Four upright corner posts join the top and bottom frames of a bench cabinet; 2,000 are needed a year. Datum: the cabinet's outer corner, x inwards across the width, y inwards along the depth.

- The frames' seats are 274 mm apart. Their screws meet each end at x 9.3, y 14.5 (M4) and x 14.5, y 43 (M5), reaching up to 14 mm in.
- An end panel 2.5 thick slides down with its outer face at y 3 and its edge at x 10.4. A side panel 2 thick has its outer face at x 6 and its edge at y 52.4.
- Plastic catches enter each end by 4 mm, at x 3.7 to 7.7 with y 4 to 6.5 and 22.5 to 25, and at x 6 to 9 with y 41 to 45. These places stay open.
- Covers above and below carry four flutes, 1.6 wide, 0.5 deep, 5.6 apart, centred on y 43; the post continues them.
- Lifting pulls 125 N on the post; by leverage the M5 screw sees about 350 N.
- The frames' seats need an earth path through the post. Each panel has an earth lead of its own.

Everything the post must offer, two panel guides, two screw places, flutes and room for catches, runs along its length. That makes it an extrusion in 6063, and 2,000 posts use about 550 m a year, enough for a die of its own.

The section is a hollow box, 15 x 57 mm, with walls of about 2 mm. Grooves 5 mm deep take the panels with 0.3 mm of play in thickness. Both screw ports run through the section and are tapped 16 mm deep at each end, so no separate nuts are needed. The M5 port lies almost in the inner wall, so its boss stands 4 mm out of the box; the M4 port hangs on the same wall inside. The rest of the hollow stays open for the catches.

The wall behind the flutes is 2.25 mm, which leaves 1.75 mm under them. After sawing, the ends are milled to length. Powder coating is masked at ends and threads, which keeps the earth path from frame to frame metallic, and at the grooves, which keeps their play. The panels stand loose in the grooves, so this contact doesn't count as their earth, and their own leads must stay.

CAD program (build123d, mm):

```python
"""Post."""

from build123d import *

HEIGHT = 304
FRAME = 15
RIM, BAND = 29, 28  # depth of the plain end frame and of the ribbed band behind it
POST_D, POST_L, BAND_Y = RIM + BAND, HEIGHT - 2 * FRAME, RIM + BAND / 2
FLUTES, FLUTE_PITCH, FLUTE_W, FLUTE_D = 4, 5.6, 1.6, 0.5
WALL = 2  # of the profiles
GROOVE_D = 5
GROOVE_PLAY = 0.3
END_T, SKIN_T = 2.5, 2  # front and rear panels; the other four
END_SET = 3
SIDE_SET = 6
CROSS_PORT, SIDE_PORT, PORT_TAP = (9.3, RIM / 2), (14.5, BAND_Y), 16  # M4 and M5 screw ports in the post
PITCH = {3: 0.5, 4: 0.7, 5: 0.8, 6: 1, 10: 1, 25: 1.5, 28: 1.5, 30: 1}
CUT, SIDES = Mode.SUBTRACT, (-1, 1)


def drill(points, d, start, end):
    """Holes along z in the piece that is being built."""
    with Locations(*[(x, y, (start + end) / 2) for x, y in points]):
        Cylinder(d / 2, abs(end - start), mode=CUT)


CROSS_GROOVE, SIDE_GROOVE = ((back - GROOVE_PLAY / 2, back + panel + GROOVE_PLAY / 2) for back, panel in ((END_SET, END_T), (SIDE_SET, SKIN_T)))


def post_section():
    outer, inner, front, back = WALL + FLUTE_D / 2, FRAME - WALL, END_SET + END_T + WALL, POST_D - GROOVE_D - WALL
    with BuildSketch() as section:
        Rectangle(FRAME, POST_D, align=Align.MIN)
        fillet(section.vertices(), 0.5)
        Polygon((outer, WALL), (inner - GROOVE_D, WALL), (inner - GROOVE_D, front), (inner, front), (inner, back), (outer, back), align=None, mode=CUT)
        with Locations(CROSS_PORT):
            Circle(2 * WALL)
            Rectangle(inner - CROSS_PORT[0], 4 * WALL, align=(Align.MIN, Align.CENTER))
            Circle((4 - PITCH[4]) / 2, mode=CUT)
        with Locations(SIDE_PORT):
            Circle(2.5 + WALL)
            Circle((5 - PITCH[5]) / 2, mode=CUT)
        with Locations((FRAME, sum(CROSS_GROOVE) / 2)):
            Rectangle(2 * GROOVE_D, END_T + GROOVE_PLAY, mode=CUT)
        with Locations((sum(SIDE_GROOVE) / 2, POST_D)):
            Rectangle(SKIN_T + GROOVE_PLAY, 2 * GROOVE_D, mode=CUT)
        with Locations((0, BAND_Y)), GridLocations(0, FLUTE_PITCH, 1, FLUTES):
            Rectangle(2 * FLUTE_D, FLUTE_W, mode=CUT)
    return section.sketch


with BuildPart() as post:
    extrude(post_section(), POST_L / 2, both=True)
    for end in SIDES:
        drill([CROSS_PORT], 4, end * POST_L / 2, end * (POST_L / 2 - PORT_TAP))
        drill([SIDE_PORT], 5, end * POST_L / 2, end * (POST_L / 2 - PORT_TAP))

result = post.part
```
